The forearm of a welding robot rolls in one crossed roller bearing at the front of the elbow. This ring keeps the bearing in its housing and holds the grease seal.

Datum: the roll axis and the housing's front face.
- Bearing: 90 × 130 × 16. Its outer ring lies 2 mm below the face, in a bore of 130.
- Eight M5 threads, 11 mm deep, on Ø144 in the aluminium housing.
- Seal: 105 × 120 × 7, running on a Ø105 sleeve that turns with the forearm.
- The forearm's root, Ø122, turns 13 mm in front of the face.
- Tilting moment on the bearing: up to 610 N m.
- Grease inside; spatter and dust outside.
- 800 a year.

One turned ring does both jobs. A spigot, 2 mm long and Ø129.96, enters the bearing's bore: it centres the seal and presses on the outer ring. Spigot and recess are both 2 mm, so thin foils set that clamp: on the outer ring where the spigot falls short, under the flange where it stands proud. Flange sealant closes the joint to the grease.

The outer ring pushes on the spigot's edge, at about Ø129, and hardest beside one screw, with about 4M/(nD) = 4 × 610 / (8 × 0.129) = 2.4 kN. That edge lies 7.5 mm inside the screws, and the flange levers on its rim, 7 mm outside them, so the screw itself feels 2.4 × 14.5 / 7 = 5 kN. An M5 tightened to 6 N m in aluminium holds about 6 kN, so eight are enough, with little to spare. 6061-T6 is strong enough for this and quick to turn.

The flange is Ø158 and 12 mm thick, which leaves 1 mm to the turning forearm; that narrow gap keeps out most spatter. The screw heads are sunk 5.5 mm, just below the front. The seal's seat, Ø120, is 9.5 mm deep. The 7 mm seal goes to its floor and lies 2.5 mm back from the front, out of the way of hot metal. Behind it the ring narrows to Ø114, which still clears the sleeve by 4.5 mm.

CAD program (CadQuery, mm):

```python
"""J4 retainer."""

import cadquery as cq

CLEAR = {3: 3.4, 4: 4.5, 5: 5.5, 6: 6.6, 8: 9, 10: 11, 12: 13.5, 16: 18}  # ISO 273
SINK = {3: 6, 4: 8, 5: 10, 6: 11, 8: 15, 10: 18, 12: 20, 16: 34}
LEAD_IN = 0.5
PLAY = 0.04

J4_BEARING = (90, 130, 16)
J4_SEAL = (105, 120, 7)
J4_RETAINER_SCREWS = (144, 8, 22.5)

spigot_radius = (J4_BEARING[1] - PLAY) / 2
seal_radius = J4_SEAL[1] / 2
J4_RETAINER = [
    (114 / 2, -2),
    (spigot_radius - LEAD_IN, -2),
    (spigot_radius, -2 + LEAD_IN),
    (spigot_radius, 0),
    (158 / 2, 0),
    (158 / 2, 12 - 1),
    (158 / 2 - 1, 12),
    (seal_radius + LEAD_IN, 12),
    (seal_radius, 12 - LEAD_IN),
    (seal_radius, 2.5),
    (114 / 2, 2.5),
]

piece = cq.Workplane("XZ").polyline(J4_RETAINER).close().revolve(360, (0, 0), (0, 1))

# screw holes
d, count, start = J4_RETAINER_SCREWS
result = (
    piece.faces(">Z")
    .workplane(origin=(0, 0, 0))
    .polarArray(d / 2, start, 360, count)
    .cboreHole(CLEAR[5], SINK[5], 5.5)
)
```
